- One of two posts that hold a sheet-metal hood over an electrical unit, on the turntable of a fire vehicle.
- Datum: the post's axis, on the platform's upper face.
- Platform: 30 mm steel with an M8 thread right through.
- Hood: its top sheet is 3 mm thick, with its underside 157 mm up. It is taken off from above with an M8 × 20 screw.
- Nearest neighbour: a bolt's washer, 14 mm from the axis.
- Load: half of a 9 kg hood, shaken sideways at 2 g.
- Rain, powder and vibration.
- 60 a year.

Half the hood at 2 g is about 90 N. At 157 mm that bends the foot with 14 N m. A bare M8 stud would not stand this for long, so a broad shoulder has to take it.

I turn the post from 20 mm bright S355 bar, which stays inside the 14 mm radius. Its shoulder sits on the platform, and about 5 kN of clamping keeps the joint shut all round. The stud then carries tension only.

That clamping takes about 9 N m, and a post that is round all over would give a spanner no hold. So I mill two flats on it, 17 mm across and 10 mm high, that start 10 mm under its top. There they are clear of the bolt beside the foot, and leave 4.5 mm of wall round the M8 thread.

The stud is turned on the same piece, 18 mm long, so nothing has to be held from below. A 3 mm relief of 6 mm diameter lets the thread run out and the shoulder seat fully.

The head has an M8 thread 22 mm deep. The screw enters by 17, so it clamps the hood before it bottoms.

The part in CadQuery (millimetres):

```python
"""Hood post."""

import math
import cadquery as cq

HOOD = (240, 560, 160)
HOOD_T = 3
FLATS = (17, 10, 10)  # for a spanner: the width across them, their height, and how far under the top they start
METRIC = {4: (0.7, 4.5, 7, 2.8, 3.2), 8: (1.25, 9, 13, 5.3, 6.8), 10: (1.5, 11, 16, 6.4, 8.4), 12: (1.75, 13.5, 18, 7.5, 10.8),
          16: (2, 17.5, 24, 10, 14.8), 20: (2.5, 22, 30, 12.5, 18), 24: (3, 26, 36, 15, 21.5)}


def tan(degrees):
    return math.tan(math.radians(degrees))


def tap(thread, depth):
    """Blind tapped holes, with the tap drill's run-out and point."""
    pitch = METRIC[thread][0]
    core, bottom = (thread - pitch) / 2, -depth - 2 * pitch
    return (
        cq.Workplane("XZ")
        .polyline([(0, 0), (thread / 2, 0), (thread / 2, -depth), (core, -depth), (core, bottom), (0, bottom - core / tan(59))])
        .close()
        .revolve(360, (0, 0), (0, 1))
    )


top = HOOD[2] - HOOD_T
start, edge = -18, 0.6
across, high, under = FLATS

post = (
    cq.Workplane("XZ")
    .polyline([
        (0, start), (4 - edge, start), (4, start + edge), (4, -3),
        (3, -3), (3, 0),
        (10 - edge, 0), (10, edge), (10, top - edge), (10 - edge, top), (0, top),
    ])
    .close()
    .revolve(360, (0, 0), (0, 1))
    .cut(tap(8, 22).translate((0, 0, top)))
)

flats = (
    cq.Workplane("XY", origin=(0, 0, top - under - high))
    .pushPoints([(-across / 2 - 5, 0), (across / 2 + 5, 0)])
    .rect(10, 20)
    .extrude(high)
)

result = post.cut(flats)
```
